Design the fixed lower blade that a sliding knife shears stainless band against. The band is 6.35 x 0.38 mm and runs along y, up past the blade's rear face, which must lie at x 46.6. The knife moves along +x. Its flat underside is at y 33.7, and we want a shear gap of 0.1 mm.

The blade stands in a slot of the head, 6.7 mm wide and open to the front. Two 3.175 mm cross pins hold it, at (50,17.4) and (50,26). The first is a coiled pin that should grip the blade; the second is a grooved pin that grips only the head. A lever moves below y 12.8, and a buckle stands above y 34.6. The nose should not pass x 54.

A normal cut takes 1.5 kN, a jammed knife 3.4 kN. Near y 18 a gripper also presses the band against the rear face with 1.5 kN. Oil is usual. Yearly need: 2,000.

The edge has to stay sharp on stainless band, so the blade is tool steel O1, milled, hardened to 58 HRC and blackened. The band's face, the top bevel and the pin holes are ground after hardening, because they set the shear gap.

The edge is at y 33.6, 0.1 mm under the knife. Ahead of it the top falls 0.45 mm over 2.8 mm, so the knife's flat meets only the edge. The body is 6.6 mm thick, 0.1 mm less than the slot, and supports the whole width of the band.

The knife pushes 7.6 mm above the upper pin. At 1.5 kN that bends the section through the pin hole with 11.4 Nm. The section is 6 mm deep, which gives about 430 MPa at the front; a jammed knife gives about 970 MPa, still safe for this steel.

The lower hole is 3.2 mm for the coiled pin. The upper is 3.25 mm, a slip fit on the grooved one. The front slopes back towards the edge.

The part in FreeCAD (millimetres):

```python
"""Blade."""

import FreeCAD as App
import Part
from FreeCAD import Vector

RUN_S = 3.2
HEAD_BOTTOM = 12.8
NOSE_FRONT = 52.6
BAND_X = 46
BAND_GAP = 0.6
CUT_Y = 33.6
BLADE_X = BAND_X + BAND_GAP
NOSE_SLOPE = (NOSE_FRONT, 27.4, 6)
BLADE_PINS = [(50, 17.4), (50, 26)]
BLADE_T = 6.6
BLADE_HOLES = (RUN_S, 3.25)

x, y, radius = NOSE_SLOPE
BLADE = [(BLADE_X, HEAD_BOTTOM), (NOSE_FRONT, HEAD_BOTTOM), (x, y), (49.4, CUT_Y - 0.45), (BLADE_X, CUT_Y)]

outline = Part.makePolygon([Vector(px, py, -BLADE_T / 2) for px, py in BLADE + BLADE[:1]])
blade = Part.Face(outline).extrude(Vector(0, 0, BLADE_T))
nose = min(blade.Edges, key=lambda e: e.CenterOfMass.distanceToPoint(Vector(x, y, 0)))
blade = blade.makeFillet(radius, [nose])

for at, size in zip(BLADE_PINS, BLADE_HOLES):
    blade = blade.cut(Part.makeCylinder(size / 2, BLADE_T + 2, Vector(*at, -BLADE_T / 2 - 1)))

result = blade
Part.show(result)
```
